Central body of an acetylene regulator; 10,000 a year. Datum: centre of the bowl's bottom rim, x right, z up, mm.

- Below: bonnet, M64 × 1.5, 6.4 deep. A 59 diaphragm seals on a ledge at z 11.5, open 52 inside.
- Valve, from below: M12 × 1 holder seating at z 19.5, O-ring face at 29, 7 bore to 39, 5 bore to 43.5.
- Relief valve: 8 bore lip at z 59; M18 × 1 cap seating at 76. Vents to the back.
- Inlet: G1/4 at (-59, 34), facing left.
- Gauges: G1/4 at (±37, 66), leaning out 7°. Left reads the inlet, right the bowl.
- Shut-off: M14 × 1 at (63, 43), rising 30° to the right; seat 27 deep.
- Outlet: M12 × 1 at (52.5, 17.3), 60° below horizontal, to the right.
- 25 bar before the valve, at worst 3.8 after; 150 N hose tug.
- Under 70% copper.

All the side ports lie in one upright plane, so I make that plane the parting line and hot forge the body in CW617N brass, which stays under 70% copper. Round arms give their own draft. Each machined end carries 1 mm of stock, and the roots are blended.

The bowl is 72 mm across, 4 mm outside the bonnet thread. The inlet boss is 21 mm, which leaves 3.9 mm round the G1/4 thread: 25 bar makes about 4 MPa there. A 10 mm web ties the 24 mm tower to the bowl.

The gas ways are straight drillings that meet. A 4 mm one runs from the inlet to the valve chamber, and a 3 mm one from the left gauge drops into it. On the right, a 4 mm drilling along the branch reaches the bowl and crosses the right gauge's drilling on the way. A leaning 5 mm drilling feeds the relief lip, which stands 1.5 mm above its chamber's floor. Two 5 mm holes open that chamber to the back.

CAD program (CadQuery, mm):

```python
"""Body."""

from math import radians, tan
import cadquery as cq

G14 = (13.16, 1.337)  # G1/4, ISO 228: gauge ports and inlet stem
BONNET_M = (64, 1.5)
HOLDER_M = (12, 1)
CAP_M = (18, 1)
GLAND_M = (14, 1)
NIPPLE_M = (12, 1)
BOWL_D, BOWL_H, RIM_CHAMFER, STEP_D, STEP_H = 72, 16, 1, 54, 23
TOWER_D, TOWER_H, WEB_T, WEB_H, WEB_DEPTH = 24, 77.5, 10, 39.5, 25
INLET_X, INLET_Z, INLET_D, INLET_L, BAND_L, BAND_W, BAND_AF = -59, 34, 21, 29, 25, 8, 22.5
GAUGE_X, GAUGE_Z, GAUGE_LEAN, BOSS_D, BOSS_L = 37, 66, 7, 21.5, 16
ARM_D, ARM_L, ARM_LEAN, BLEND, TIGHT_BLEND = 18.5, 39, 15, 2, 1.5
BRANCH_X, BRANCH_Z, BRANCH_RISE, BRANCH_D, BRANCH_HEAD, BRANCH_L, BRANCH_ROOT_D = 63, 43, 30, 22, 13, 42, 16
OUTLET_BACK, OUTLET_L, RIB_D, RIB_OFFSET, RIB_END = 22, 17, 7, 10, 44
OUTLET_D = 16
STOCK = 1  # forged on every face that is machined
BONNET_DEPTH, LEDGE_Z, CHAMBER_D, CHAMBER_TOP_D, CEILING_Z = 6.4, 11.5, 52, 42, 19.5
HOLDER_TAP, SEAL_Z, VALVE_D, VALVE_Z, GUIDE_D, GUIDE_Z = 27, 29, 7, 39, 5, 43.5
STEM_SCREWED, GAUGE_SCREWED, MAIN_WAY, SIDE_WAY = 17, 10.5, 4, 3
SEAL_SQUEEZED = 2.4
GAUGE_SEAL_T = 2.4
SPIGOT_ROOM = (5.5, 3)
LIP_D, LIP_BORE, LIP_Z, LIP_H, LIP_HOLE, CAP_TAP, CAP_SEAT_D = 8.8, 8, 59, 1.5, 8, 8.5, 21
RELIEF_WAY_X, RELIEF_LEAN, RELIEF_WAY_L, RELIEF_BORE, RELIEF_VENT_Z = 15, 18.5, 36.5, 5, 60.5
GLAND_TAP, GLAND_DEPTH, SPINDLE_BORE, LEAD_IN_D, SHUT_SEAT = 9.5, 11, 9, 10, 27
NIPPLE_TAP, NIPPLE_DEPTH = 9.5, 11
RUBBER_D = 59
RUBBER_SQUEEZED = 1.6
RING_T = 1
CAP_FLANGE = 1.5
FLIP = cq.Location((0, 0, 0), (1, 0, 0), 180)


def port(at, lean):
    """The mouth of a port: z points out of it, leaning from the upright toward +x."""
    return cq.Location(at, (0, 1, 0), lean)


def along(place, z):
    return (place * cq.Location((0, 0, z))).toTuple()[0]


TOWER = cq.Location((0, 0, TOWER_H))
INLET = port((INLET_X, 0, INLET_Z), -90)
HIGH_PORT, LOW_PORT = (port((side * GAUGE_X, 0, GAUGE_Z), side * GAUGE_LEAN) for side in (-1, 1))
BRANCH = port((BRANCH_X, 0, BRANCH_Z), 90 - BRANCH_RISE)
OUTLET = port(along(BRANCH, -OUTLET_BACK), 180 - BRANCH_RISE) * cq.Location((0, 0, OUTLET_L))
RELIEF_WAY = port((RELIEF_WAY_X, 0, CEILING_Z), 180 - RELIEF_LEAN)
RELIEF_VENTS = [
    cq.Location((0, 0, 0), (0, 0, 1), a) * cq.Location((0, TOWER_D / 2, RELIEF_VENT_Z), (1, 0, 0), -90)
    for a in (-30, 30)
]  # away from the user; they also drain the tower
INLET_DEPTH, PORT_DEPTH = STEM_SCREWED + SEAL_SQUEEZED, GAUGE_SCREWED + GAUGE_SEAL_T
PORTS = [(INLET, G14, STEM_SCREWED, INLET_DEPTH), *[(place, G14, GAUGE_SCREWED, PORT_DEPTH) for place in (HIGH_PORT, LOW_PORT)],
         (BRANCH, GLAND_M, GLAND_TAP, GLAND_DEPTH), (OUTLET, NIPPLE_M, NIPPLE_TAP, NIPPLE_DEPTH)]
WAYS = [(INLET, MAIN_WAY, INLET_DEPTH, -INLET_X - 2), (HIGH_PORT, SIDE_WAY, PORT_DEPTH, 32), (LOW_PORT, SIDE_WAY, PORT_DEPTH, 41),
        (BRANCH, MAIN_WAY, SHUT_SEAT, 53), (OUTLET, MAIN_WAY, NIPPLE_DEPTH, OUTLET_L - 1), (RELIEF_WAY, RELIEF_BORE, -1, RELIEF_WAY_L),
        *[(vent, RELIEF_BORE, -0.5, 4.5) for vent in RELIEF_VENTS]]
FLANGE_T = LEDGE_Z - RUBBER_SQUEEZED - RING_T
LEAD_IN_TIP = GLAND_DEPTH + LEAD_IN_D / 2 / tan(radians(30))


def half(*corners):
    """A half section to revolve about z, from corners (r, z) or (r, z, fillet)."""
    points = [c[:2] for c in corners]
    section = cq.Sketch().polygon(points + points[:1])
    for r, z, radius in (c for c in corners if len(c) == 3):
        section = section.vertices(cq.selectors.NearestToPointSelector((r, z, 0))).fillet(radius).reset()
    return section


def turned(place, *corners):
    solid = cq.Workplane("XZ").placeSketch(half(*corners)).revolve(360, (0, 0, 0), (0, 1, 0))
    return cq.Workplane(obj=solid.val().moved(place))


def rod(d, z0, z1):
    """A round step from z0 up to z1."""
    return cq.Workplane("XY", origin=(0, 0, z0)).circle(d / 2).extrude(z1 - z0)


def drill(place, d, start, end, point=True):
    """A hole from start to end below the mouth at place, with the drill's point or a flat floor."""
    tip = d / 2 / tan(radians(59)) if point else 0
    return turned(place, (0, -start), (d / 2, -start), (d / 2, -end), (0, -end - tip))


def core(thread):
    """The tapping drill."""
    return round((thread[0] - thread[1]) * 20) / 20


def blend(piece, feature, radius=BLEND):
    """Adds the feature, with a fillet where it meets the piece."""
    outlines = cq.Compound.makeCompound(piece.edges().vals() + feature.edges().vals())

    def is_joint(edge):
        middle = cq.Vertex.makeVertex(*edge.positionAt(0.5).toTuple())
        return outlines.distance(middle) > 1e-3

    return piece.union(feature).edges().filter(is_joint).fillet(radius)


def boss(place, d, *corners):
    """A round boss below its port, with stock and draft on its end."""
    return turned(place, (0, STOCK + 1), (d / 2, STOCK, 0.5), *corners)


def body_forging():
    """Parted in the plane of its arms."""
    branch_arm = blend(
        boss(BRANCH, BRANCH_D, (BRANCH_D / 2, -BRANCH_HEAD, BLEND), (BRANCH_D / 2 - 1, -BRANCH_HEAD - 2, BLEND),
             (BRANCH_ROOT_D / 2, -BRANCH_L), (0, -BRANCH_L)),
        boss(OUTLET, OUTLET_D, (OUTLET_D / 2, -OUTLET_L), (0, -OUTLET_L)),
    )
    inlet_arm, arms = boss(INLET, INLET_D, (INLET_D / 2, -INLET_L, 6), (0, -INLET_L)), []
    for side, place, limb, radius in ((1, LOW_PORT, branch_arm, TIGHT_BLEND), (-1, HIGH_PORT, inlet_arm, BLEND)):
        arm = turned(port(along(place, 1 - BOSS_L), side * ARM_LEAN), (0, 0), (ARM_D / 2, 0), (ARM_D / 2, -ARM_L), (0, -ARM_L))
        arm = blend(arm, boss(place, BOSS_D, (BOSS_D / 2, -BOSS_L, TIGHT_BLEND), (0, -BOSS_L - 4)), TIGHT_BLEND)
        arms.append(blend(arm, limb, radius))
    web = (
        cq.Workplane("YZ")
        .workplane(offset=-STEP_D / 2 - 2)
        .center(0, WEB_H - WEB_DEPTH / 2)
        .slot2D(WEB_DEPTH, WEB_T, 90)
        .extrude(STEP_D + 4)
    )
    band = (  # raised along the front and back of the inlet arm
        cq.Workplane("XZ", origin=(INLET_X + BAND_L / 2, 0, INLET_Z))
        .placeSketch(cq.Sketch().rect(BAND_L - 0.5, BAND_W).vertices().fillet(2).reset())
        .extrude(BAND_AF / 2, taper=4)
        .faces("<Y")
        .edges()
        .fillet(0.6)
        .mirror("XZ", (0, 0, 0), union=True)
    )
    body = turned(
        cq.Location((0, 0, 0)),
        (0, -STOCK - 2), (BOWL_D / 2, -STOCK - 2), (BOWL_D / 2, BOWL_H, BLEND),
        (STEP_D / 2, BOWL_H + 0.5, BLEND), (STEP_D / 2, STEP_H, BLEND), (0, STEP_H + 1.5),
    )
    for feature in (*arms, boss(TOWER, TOWER_D, (TOWER_D / 2, LEDGE_Z - TOWER_H), (0, LEDGE_Z - TOWER_H)), web):
        body = blend(body, feature)
    rib = turned(
        BRANCH * cq.Location((RIB_OFFSET, 0, 0), (0, 0, 1), 180),
        (0, -OUTLET_BACK), (RIB_D / 2, -OUTLET_BACK), (RIB_D / 2, -RIB_END), (0, -RIB_END),
    )
    body = blend(body, rib, TIGHT_BLEND).union(band)
    draft = (  # draft under the bowl
        cq.Workplane("YZ")
        .workplane(offset=-BOWL_D)
        .polyline([(0, -STOCK - 2), (BOWL_D, 2 - STOCK), (BOWL_D, -5), (-BOWL_D, -5), (-BOWL_D, 2 - STOCK)])
        .close()
        .extrude(2 * BOWL_D)
    )
    return body.cut(draft)


body = body_forging()
for place, d in ((FLIP, BOWL_D), (TOWER, TOWER_D), (INLET, INLET_D), (HIGH_PORT, BOSS_D), (LOW_PORT, BOSS_D), (BRANCH, BRANCH_D), (OUTLET, OUTLET_D)):
    body = body.cut(drill(place, d + 0.5, -STOCK - 3, 0, point=False))
body = body.faces("<Z").edges().chamfer(RIM_CHAMFER)

# Bowl: bonnet thread with its relief, the recess that centres diaphragm and slip ring, low-pressure chamber, valve chamber
body = body.cut(rod(BONNET_M[0], 0, BONNET_DEPTH))
body = body.cut(rod(BONNET_M[0] + 0.5, BONNET_DEPTH, FLANGE_T))
body = body.cut(rod(RUBBER_D + 0.6, FLANGE_T, LEDGE_Z))
body = body.cut(rod(CHAMBER_D, LEDGE_Z, CEILING_Z).faces(">Z").edges().chamfer((CHAMBER_D - CHAMBER_TOP_D) / 2))
for d, z in ((HOLDER_M[0], HOLDER_TAP), (core(HOLDER_M), SEAL_Z), (VALVE_D, VALVE_Z), (GUIDE_D, GUIDE_Z)):
    body = body.cut(rod(d, CEILING_Z, z))

# Tower: seat for the cap, and relief chamber round a raised lip
for d, z in ((CAP_SEAT_D, TOWER_H - CAP_FLANGE), (CAP_M[0], TOWER_H - CAP_TAP), (core(CAP_M), LIP_Z - LIP_H)):
    body = body.cut(rod(d, z, TOWER_H))
body = body.union(rod(LIP_D, LIP_Z - LIP_H, LIP_Z))
body = body.cut(drill(cq.Location((0, 0, LIP_Z)), LIP_BORE, 0, LIP_HOLE))

for place, thread, tapped, depth in PORTS:
    body = body.cut(drill(place, thread[0], 0, tapped, point=False))
    body = body.cut(drill(place, core(thread), 0, depth, point=False))
for place in (HIGH_PORT, LOW_PORT):
    body = body.cut(drill(place, SPIGOT_ROOM[0], 0, PORT_DEPTH + SPIGOT_ROOM[1], point=False))
body = body.cut(drill(BRANCH, SPINDLE_BORE, 0, SHUT_SEAT, point=False))
body = body.cut(turned(BRANCH, (0, -GLAND_DEPTH), (LEAD_IN_D / 2, -GLAND_DEPTH), (0, -LEAD_IN_TIP)))  # leads the O-ring in
for way in WAYS:
    body = body.cut(drill(*way))

result = body
```
